A pair of these joins a patrol robot's steel deck to the equipment frame above it, and together they carry 50 kg. The frame's flat underside is to stand 20 mm above the deck. Along the robot, measured from its middle, the deck has 6.6 mm holes at ±140 and ±302 mm, reached from below, and the frame has 5.5 mm holes at ±80 mm, reached from above; all lie on one straight line. End covers stand at ±328 mm. The space is splashed by wet floors. Owners may later want to fix other equipment at places nobody knows yet. Sixty are needed a year.

Fixings come from below at four places and from above at two others, and later ones may come anywhere. A slotted profile answers all of these without a drilled hole: nuts slide along the lower slot for the deck and along the upper one for the frame.

The 20 × 20 mm section with 6 mm slots gives the 20 mm height directly. The frame lies flat on the rail and the rail flat on the deck, so the 50 kg is carried in compression and bending hardly matters.

Length is 620 mm. That ends 8 mm beyond the outermost holes, enough for a 10 mm long slot nut to be fully held, and leaves 18 mm to the covers.

The stock is 6063-T6 extrusion, sawn square and then anodised, so that the cut ends are protected too.

The part in CadQuery (millimetres):

```python
"""Rail. It runs along z from one sawn end, so the robot's middle, from which the holes are measured, is at z = 310."""

import cadquery as cq

PROFILE_CORE = 4.2
RAIL_L = 620

SLOT = [(10, -3.1), (8.2, -3.1), (8.2, -5.5), (6.6, -5.5), (3.9, -2.8), (3.9, 2.8), (6.6, 5.5), (8.2, 5.5), (8.2, 3.1), (10, 3.1), (10, 9), (9, 10)]  # a quarter of the profile
PROFILE_OUTLINE = [p for k in range(4) for p in [((u, v), (-v, u), (-u, -v), (v, -u))[k] for u, v in SLOT]]
length = RAIL_L

bar = (
    cq.Workplane("XY")
    .polyline(PROFILE_OUTLINE)
    .close()
    .circle(PROFILE_CORE / 2)
    .extrude(length)
)

result = bar
```
